- Feed screw of a hand-cranked slide. Datum: inner face of a 3 mm bearing plate with an 11 mm bore; the crank lies outward.
- Inward: a 16 mm hole in the frame behind the plate. The nut's centre travels from 31 to 179 mm. A 12.5 mm hole in the far wall starts at 193 mm and ends at 201 mm.
- Outward: a thrust collar, 11 mm bore and 16 mm long, sits against the plate, with an M4 set screw at mid-length. It has 30 marks, each to mean 0.1 mm.
- Crank: hub 12 mm thick, its hole 8 mm with two flats 6 mm apart, held by an M8 nut at 12 Nm. The hub's inner face must be 29 mm out, to clear a moving part.
- 300 N either way; the slide mustn't drift when the crank is let go.
- 5,000 a year.

Thirty marks of 0.1 mm ask for a 3 mm pitch. At 12 mm diameter the lead angle is 5.2 degrees, which holds by friction even when oiled, and the screw still enters the 12.5 mm hole. It is 201 mm long inward, so its tail rests 8 mm inside the far wall and full thread always passes the nut.

I turn it from free-cutting steel bar and blacken it. A 15 mm flange, 3 mm thick, bears on the plate from inside and fits the 16 mm hole. Journal and flange face are cut in one chucking, so they run true. A relief behind the flange lets the threading tool out.

The journal is 10.95 mm in diameter and 29 mm long. A flat, 6 mm long, takes the set screw and leaves room to adjust the collar. Beyond it an M8 stud has two flats for the crank. The shoulder there has 51 mm²; the nut's pull of about 7.5 kN presses it with 150 MPa.

CAD program (CadQuery, mm):

```python
"""Long screw."""

from math import ceil, radians, tan
import cadquery as cq

PLAY = 0.05
M8 = 8
FEED_D, FEED_P, LONG_L, THREAD_ANGLE = 12, 3, 201, 30
CREST_GAP = 0.25
BACKLASH = 0.1
JOURNAL_D, JOURNAL_L, STUD_END = 11, 29, 50
FLANGE_D = 15
FLANGE_L = 3
DRIVE_FLATS = 6
TAIL_D = 8
PLATE_T = 3
COLLAR_L = 16
FLAT_AT = 4
FLAT_L = 6
FLAT_Z = PLATE_T + COLLAR_L / 2


def turned(corners):
    """Revolves an outline (radius, z) about z."""
    return cq.Workplane("XZ").polyline(corners).close().revolve(360, (0, 0, 0), (0, 1, 0))


def groove_sizes(d, pitch):
    """Diameter and width of the floor of a trapezoidal thread. The backlash comes off the screw."""
    width = pitch / 2 - (pitch / 2 + 2 * CREST_GAP) * tan(radians(THREAD_ANGLE / 2))
    return d - pitch - 2 * CREST_GAP, width + BACKLASH


def cut_thread(body, d, pitch, start, length):
    """Cuts a right-hand groove along the z axis of "start"."""
    floor, width = groove_sizes(d, pitch)
    mouth = d + 1
    wide = width + abs(mouth - floor) * tan(radians(THREAD_ANGLE / 2))
    helix = cq.Workplane(obj=cq.Wire.makeHelix(pitch, pitch, d / 2))
    turn = (
        cq.Workplane("XZ")
        .polyline([(floor / 2, -width / 2), (mouth / 2, -wide / 2), (mouth / 2, wide / 2), (floor / 2, width / 2)])
        .close()
        .sweep(helix, isFrenet=True, transition="transformed")
        .val()
    )
    turns = [
        turn.moved(start * cq.Location((0, 0, k * pitch), (0, 0, 1), 90))
        for k in range(-2, round(length / pitch) + 1)
    ]
    return body.cut(cq.Workplane().newObject(turns))


length = LONG_L

journal, neck, relief = (JOURNAL_D - PLAY) / 2, (TAIL_D - PLAY) / 2, -FLANGE_L - 2 * FEED_P
lead, start = FEED_D / 2 - neck, FEED_P * ceil(length / FEED_P)

part = turned([
    (0, -length), (neck, -length), (FEED_D / 2, lead - length), (FEED_D / 2, relief), (neck, relief + lead),
    (neck, -FLANGE_L), (FLANGE_D / 2, -FLANGE_L), (FLANGE_D / 2, 0),
    (journal, 0), (journal, JOURNAL_L), (M8 / 2, JOURNAL_L), (M8 / 2, STUD_END - 1), (M8 / 2 - 1, STUD_END), (0, STUD_END),
])
part = cut_thread(part, FEED_D, FEED_P, cq.Location((0, 0, -start)), start + relief)

drive_flats = (
    cq.Workplane("XY", origin=(0, 0, JOURNAL_L))
    .rarray(1, DRIVE_FLATS - PLAY + M8, 1, 2)
    .box(M8, M8, STUD_END, centered=(True, True, False))
)
flat = cq.Workplane("XY", origin=(-FLAT_AT - JOURNAL_D / 2, 0, FLAT_Z)).box(JOURNAL_D, JOURNAL_D, FLAT_L)

result = part.cut(drive_flats).cut(flat)
```
